Where a drone's landing leg meets the cross rail that carries its tank, two facing halves grip both tubes. Design one half; the other is its mirror image.

The datum is the point where the tubes' axes cross, and both axes lie in the plane z = 0. The leg, 30 mm outside, runs through along x. The rail, 20 mm outside, leaves at 110° from +x and begins 21 mm from the datum. Both tubes have 4.2 mm cross holes along z for M4 bolts: the leg's at the datum, the rail's 45 mm along its axis.

A hard landing on one skid puts 1.0 kN along the rail, and the tank adds 0.2 kN across it. A tank wall stands 33 mm from the plane. Spray, mud and sunlight reach the joint. 480 halves a year, and as many mirrored.

With the joint split through both axes, each half is an open trough. The mould needs only a plain core, with no slides, and at 480 a year a mould makes sense. PA6-GF30 is stiff, and spray doesn't corrode it.

The sleeve on the leg is 60 mm long and the branch reaches 60 mm from the datum, with walls of about 3.5 mm. Each half stops 0.3 mm short of the middle plane, so the bolts close it on the tubes and not on its partner. The ends of the limbs are coned for draft.

The bolts go through the tubes, so the joint doesn't depend on friction. Round each bolt a 10 mm boss thickens the wall to 4 mm. Half of 1.0 kN on 4 x 4 mm is 31 MPa, which the nylon carries even when damp. The higher boss stands 19 mm from the plane, so bolt heads and nuts clear the tank.

The model, in CadQuery:

```python
"""Left rail tee."""

import math
import cadquery as cq

SHELL_GAP = 0.3  # each half of a clamp shell stops this far short of the middle
LEG_SPLAY = 20
LEG_D = 30
RAIL_D = 20
TEE_WALL, TEE_RUN, TEE_BRANCH, TEE_BOLT = 3.5, 30, 60, 45
CLEAR = {2.5: 2.9, 3: 3.4, 4: 4.5, 5: 5.5, 6: 6.6, 8: 9}
DOWN = (0, 0, -1)


def polar(r, angle):
    return r * math.cos(math.radians(angle)), r * math.sin(math.radians(angle))


def revolved(profile, plane):
    """The solid that (radius, height) corners sweep about the plane's y axis."""
    return cq.Workplane(plane).polyline(profile).close().revolve(360, (0, 0), (0, 1))


def limb(start, end, d, crown):
    """A round limb in the parting plane; its ends are coned for draft."""
    way = cq.Vector(*end) - cq.Vector(*start)
    plane = cq.Plane(origin=(*start, 0), xDir=DOWN, normal=(way.y, -way.x, 0))
    return revolved([(0, -crown), (d / 2, 0), (d / 2, way.Length), (0, way.Length + crown)], plane)


def tee(branch_d, angle):
    """Half of a clamp tee on a leg-sized tube along x; a bolt passes through each tube."""
    limbs = [((-TEE_RUN, 0), (TEE_RUN, 0), LEG_D + 2 * TEE_WALL),
             (polar(8, angle), polar(TEE_BRANCH, angle), branch_d + 2 * TEE_WALL - 0.6)]
    hollows = [((-TEE_RUN - 6, 0), (TEE_RUN + 6, 0), LEG_D),
               (polar(8, angle), polar(TEE_BRANCH + 6, angle), branch_d)]
    # at, d, top, hole
    bosses = [((0, 0), 10, LEG_D / 2 + TEE_WALL + 0.5, CLEAR[4]),
              (polar(TEE_BOLT, angle), 10, branch_d / 2 + TEE_WALL + 0.5, CLEAR[4])]
    return limbs, hollows, bosses


LEFT_RAIL_TEE = tee(RAIL_D, 90 + LEG_SPLAY)
limbs, hollows, bosses = LEFT_RAIL_TEE

half = cq.Workplane("XY")
for start, end, d in limbs:
    half = half.union(limb(start, end, d, d / 16))
for at, d, top, hole in bosses:
    half = half.union(revolved([(0, 0), (d / 2 + top / 40, 0), (d / 2, top), (0, top)],
                               cq.Plane.named("XZ", origin=(*at, 0))))
for start, end, d in hollows:
    half = half.cut(limb(start, end, d, 1))
for at, d, top, hole in bosses:
    half = half.cut(cq.Workplane("XY", origin=(*at, 0)).circle(hole / 2).extrude(top + 1))

upper = cq.Workplane("XY", origin=(0, 0, SHELL_GAP)).box(200, 200, 50, centered=(True, True, False))
result = half.intersect(upper)
```
